- Three keys and four light windows for an outdoor supply box, sealing their openings against splashes.
- Datum: underside of the box's top wall, at the box's middle; z up.
- Wall 2.5 mm thick, with a 0.2 mm film on it.
- Key holes (x, y, diameter): (-47, 1, 26.6), (-1, -7, 16.6), (38, -7, 16.6).
- Light holes, 3.6 mm: (-8, 7), (6, 7), (31, 7), (45, 7).
- Groove in the wall's underside: 1.6 wide, 1.3 deep, middle line 125 x 41 mm, corner radius 2.5, centred on x = -3.
- A frame presses from below at z = -1.2, along that line.
- Circuit board's face at z = -14.4, with 5 mm high switches under the keys and lamps under the windows.
- Finger pressure, wet hands, sun.
- 20,000 a year.

Seven openings would need seven seals, so I join keys and windows in one silicone mat, 128 x 44 mm and 1.2 mm thick. A tongue round its edge is 1.9 mm wide and goes into the 1.6 mm groove; squeezed sideways and held by the frame, it seals them all together.

The keys are 26 and 16 mm across, 0.3 mm clear of their holes all round, and stand 1 mm above the film so that a wet finger finds them. Round each key the mat thins to 0.7 mm, and this web gives when the key is pressed. A stem below ends 0.5 mm over its switch, so the mat's own tolerance doesn't hold the switch down. At the lamps, posts of the same pale silicone run from 2 mm above the board up to the film's surface and guide the light.

The part in CadQuery (millimetres):

```python
"""Keypad. z = 0 lies under the supply box's top wall."""

import math
import cadquery as cq

WALL = 2.5
DRAFT = 1
LABEL_T = 0.2
BOARD_T = 1.6
SUPPLY_TOP_Z = 70
KEYS = [(-47, 1, 26), (-1, -7, 16), (38, -7, 16)]  # x, y, diameter
LIGHTS, LIGHT_D = [(-8, 7), (6, 7), (31, 7), (45, 7)], 3
KEYPAD, KEYPAD_X, KEYPAD_T = (128, 44, 4), -3, 1.2
KEYPAD_SEAL = (125, 41, 2.5)  # middle line of the mat's tongue
KEY_BOARD_Z = 51.5
SWITCH_H = 5


def slope(degrees):
    return math.tan(math.radians(degrees))


def oblong(length, width, radius, start, end):
    """A plate from start to end with rounded corners."""
    return (
        cq.Workplane("XY", origin=(KEYPAD_X, 0, start))
        .rect(length, width)
        .extrude(end - start)
        .edges("|Z")
        .fillet(radius)
    )


def ring(length, width, radius, thickness, start, end):
    """A rib along a closed middle line."""
    t = thickness
    outer = oblong(length + t, width + t, radius + t / 2, start, end)
    return outer.cut(oblong(length - t, width - t, radius - t / 2, start, end))


def turned(outline):
    """A body of revolution about z from its outline (r, z)."""
    return cq.Workplane("XZ").polyline(outline).close().revolve(360, (0, 0, 0), (0, 1, 0))


def post(d, start, end, draft=DRAFT):
    """A round boss or core pin along z that narrows toward its end."""
    return turned([(0, start), (d / 2, start), (d / 2 - abs(end - start) * slope(draft), end), (0, end)])


board, cap = KEY_BOARD_Z + BOARD_T - SUPPLY_TOP_Z + WALL, WALL + 1.2

keypad = oblong(*KEYPAD, -KEYPAD_T, 0)
keypad = keypad.union(ring(*KEYPAD_SEAL, 1.9, 0, 0.9))  # squeezed into the top's groove

for x, y, d in KEYS:
    key = turned([(0, 0), (d / 2, 0), (d / 2 - 0.1, cap), (0, cap)]).faces(">Z").edges().fillet(0.8)
    web = turned([(d / 2 - 0.6, -KEYPAD_T), (d / 2 + 2, -KEYPAD_T), (d / 2 + 1.8, -0.7), (d / 2 - 0.4, -0.7)])
    keypad = (
        keypad.union(key.translate((x, y, 0)))
        .cut(web.translate((x, y, 0)))  # the web that gives
        .union(post(6, -KEYPAD_T, board + SWITCH_H + 0.5, 3).translate((x, y, 0)))
    )

for x, y in LIGHTS:
    keypad = keypad.union(post(LIGHT_D, 0, WALL + LABEL_T).translate((x, y, 0)))
    keypad = keypad.union(post(LIGHT_D + 1, -KEYPAD_T, board + 2, 3).translate((x, y, 0)))

result = keypad
```
